- Bridges the two thigh sleeves of a leg frame, under the patient's thigh, and carries the pad the thigh lies on.
- Datum: midway between the sleeves, on the plane of their axes.
- Sleeves: steel, parallel, 264 mm apart, with a 20 mm diameter waist 86 mm long to join to.
- Pad: its flat underside lies 54 mm below the datum. Its lower corners are rounds of 50 mm radius, centred 42 mm to each side and 4 mm below the datum.
- The pad is held by two M5 screws from above, 25 mm to each side, and comes off for cleaning.
- Load: 245 N, if the whole leg rests here.
- Wiped with disinfectant. 300 a year.

A strip bent up at both ends reaches from under the pad to the sleeves in one piece. It is flat in the middle, then rises at 38.7 degrees toward each sleeve's axis. The bends are set 62 mm out, so the slopes pass about 1 mm outside the pad's round corners.

The strip is 30 x 4 mm. Each sleeve carries half of 245 N, and the screw holes are 107 mm inboard, which gives 13 N m. Across the 25 mm of width left beside a hole, that is about 197 MPa. This is too close to the 235 MPa of mild steel, so I use S355.

The 4 mm also gives the M5 screws five turns of thread, so no loose nuts are needed under the leg. The blank is laser-cut, bent and tapped, welded to the sleeve waists, and chromed with them.

CAD program (OpenSCAD, mm):

```openscad
// Thigh brace. The origin is midway along the strip, on its underside, 58 mm below the brief's datum; x runs across the leg, z up to the pad.

$fn = 96;
eps = 0.01;

SIDES = [-1, 1];  // near, far
THIGH_Y = 132;
SLEEVE_WAIST = 20;
BRACE_T = 4;
BRACE_W = 30;
BRACE_R = 9;
BRACE_SCREW_Y = 25;
BRACE_SCREW_D = 5;
THIGH_BELLY = 54;
THIGH_FLAT = 62;

run = THIGH_Y - THIGH_FLAT;
rise = THIGH_BELLY + BRACE_T / 2;
angle = atan2(rise, run);
back = setback(BRACE_R + BRACE_T / 2, angle);
start = THIGH_FLAT - back;  // where the bend begins
leg = norm([run, rise]) - back - SLEEVE_WAIST / 2;  // straight beyond the bend

function setback(r, angle) = r * tan(abs(angle) / 2);

function reversed(points) = [for (i = [len(points) - 1 : -1 : 0]) points[i]];

// One face of the strip, from the start of the bend to the tip; r is its bend radius.
function face_line(r) =
    let (
        centre = [start, BRACE_T + BRACE_R],
        steps = ceil($fn * angle / 360),
        arc = [for (i = [0 : steps]) let (a = angle * i / steps) centre + r * [sin(a), -cos(a)]]
    )
    concat(arc, [arc[steps] + leg * [cos(angle), sin(angle)]]);

module half_profile() {
    polygon(concat(
        [[0, 0]],
        face_line(BRACE_R + BRACE_T),
        reversed(face_line(BRACE_R)),
        [[0, BRACE_T]]
    ));
}

module flat_brace() {
    rotate([90, 0, 0])
        linear_extrude(BRACE_W, center = true) {
            half_profile();
            mirror([1, 0]) half_profile();
        }
}

difference() {
    flat_brace();
    for (s = SIDES)
        translate([s * BRACE_SCREW_Y, 0, -eps])
            cylinder(d = BRACE_SCREW_D, h = BRACE_T + 2 * eps);
}
```
